A swashplate's lower ring must rise and tilt but not turn. Datum: mast axis, and the top of two frame plates.

From the ring a 2 mm pin points aft, its tip 31.7 mm from the swashplate's pivot. A 4.75 mm ball sits on the pin at 23.2 mm. The pivot travels from 11.8 to 23.9 mm above the datum, and the ring tilts 10° any way. Side force on the pin is up to 5 N.

The plates are 19 mm apart inside and 22.2 mm outside. Their top edges fall aft at 10°, starting 24.3 mm behind the mast and 6 mm below the datum. Each has a 2.4 mm hole 31.3 mm aft and 11 mm down. A servo horn and link work midway between the plates: keep 9 mm of width clear there from 5 mm down. Expect 40 °C and sun. 120 a year.

The pin needs an upright slot from 5.6 to 30 mm above the datum. I make it 2.4 mm wide, from 5 to 37 mm, in a post 40 mm high. The post's front face is 25.8 mm from the mast, just behind the ball, and the pin still reaches through at full tilt.

The post is 7.6 mm wide and at least 3.4 mm thick along the pin's travel, which leaves a 2.6 mm rail on each side of the slot. If one rail takes the whole 5 N, 17 mm above the flare, it sees 85/3.9 = 22 MPa.

The part is printed in ABS, lying on its face so that the layers run along the post and not across it. ABS also stands the sun's heat better than PLA. The foot flares to the plates' full width and sits on their sloping edges. A tongue fits between them with 1.7 mm pilots for screws, and a 9.2 mm channel clears the horn.

CAD program (build123d, mm):

```python
"""Anti-rotation bracket. x from the mast and z from the top of the pylon; the foot lies on the plates' sloping edges."""

import math
from build123d import *

Y = Vector(0, 1, 0)
DOWN = (Align.CENTER, Align.CENTER, Align.MAX)
TAPPING_PILOT = 1.7
GAP = 19
PLATE_T = 1.6
INSIDE, OUTSIDE = GAP / 2, GAP / 2 + PLATE_T
DECK_SLOPE, DECK_X, DECK_DROP = 10, 24.3, 6  # the sloping edge that carries the anti-rotation bracket
BRACKET_CHANNEL = (9.2, -5)  # width and top of the way for the elevator's horn and link
BRACKET_X, BRACKET_H, BRACKET_T, BRACKET_W, BRACKET_FOOT, BRACKET_SLOT, BRACKET_SCREW = 25.8, 40, 3.5, 7.6, 16.5, (2.4, 5, 37), (31.3, -11)


def outline(points, radius=0):
    """A polygon with rounded corners."""
    area = sum(a[0] * b[1] - b[0] * a[1] for a, b in zip(points, points[1:] + points[:1]))
    with BuildSketch(mode=Mode.PRIVATE) as sketch:
        Polygon(*(points if area > 0 else points[::-1]), align=None)
        if radius:
            fillet(sketch.vertices(), radius)
    return sketch.sketch


def bore(diameter, start, direction, depth):
    """A cutter for a plain hole from start along direction."""
    return Solid.make_cylinder(diameter / 2, depth, Plane(origin=start, z_dir=direction))


def cut(*cutters):
    add(list(cutters), mode=Mode.SUBTRACT)


def deck(x, lift=0):
    return x, -DECK_DROP - (x - DECK_X) * math.tan(math.radians(DECK_SLOPE)) + lift
back, toe, knee = BRACKET_X + BRACKET_T, BRACKET_X + BRACKET_FOOT, 12
rail = OUTSIDE - 4.5
with BuildPart() as bracket:
    with BuildSketch(Plane.XZ):
        with BuildLine():
            Polyline(deck(toe, 2), deck(toe), deck(BRACKET_X), (BRACKET_X, BRACKET_H), (back - 0.7, BRACKET_H), (back, 28), (back + 0.5, 28), (back + 1, knee - 4))
            RadiusArc((back + 1, knee - 4), deck(toe, 2), -16)
        make_face()
    extrude(amount=OUTSIDE, both=True)
    with BuildSketch(Plane.YZ):
        with BuildLine():
            Polyline((0, -20), (OUTSIDE, -20), (OUTSIDE, 2 - DECK_DROP))
            RadiusArc((OUTSIDE, 2 - DECK_DROP), (BRACKET_W / 2, knee), 22)
            Line((BRACKET_W / 2, knee), (BRACKET_W / 2, BRACKET_H - BRACKET_W / 2))
            RadiusArc((BRACKET_W / 2, BRACKET_H - BRACKET_W / 2), (0, BRACKET_H), -BRACKET_W / 2)
            mirror(about=Plane.YZ)
        make_face()
    extrude(amount=toe + 1, mode=Mode.INTERSECT)
    tongue_end, tongue_bottom = BRACKET_SCREW[0] + 3, BRACKET_SCREW[1] - 3
    extrude(Plane.XZ * outline([deck(BRACKET_X, 1), (BRACKET_X, tongue_bottom), (tongue_end, tongue_bottom), deck(tongue_end, 1)]), INSIDE - 0.05, both=True)
    with Locations((tongue_end + 10, 0, 0)):
        Box(20, 2 * rail, 40, mode=Mode.SUBTRACT)
    with Locations((BRACKET_X, 0, BRACKET_CHANNEL[1])):
        Box(2 * BRACKET_FOOT, BRACKET_CHANNEL[0], 20, align=DOWN, mode=Mode.SUBTRACT)
    width, low, high = BRACKET_SLOT
    with BuildSketch(Plane.YZ):
        with Locations((0, (low + high) / 2)):
            SlotOverall(high - low, width, rotation=90)
    extrude(amount=toe, mode=Mode.SUBTRACT)
    cut(bore(TAPPING_PILOT, (BRACKET_SCREW[0], -GAP, BRACKET_SCREW[1]), Y, 2 * GAP))

result = bracket.part
```
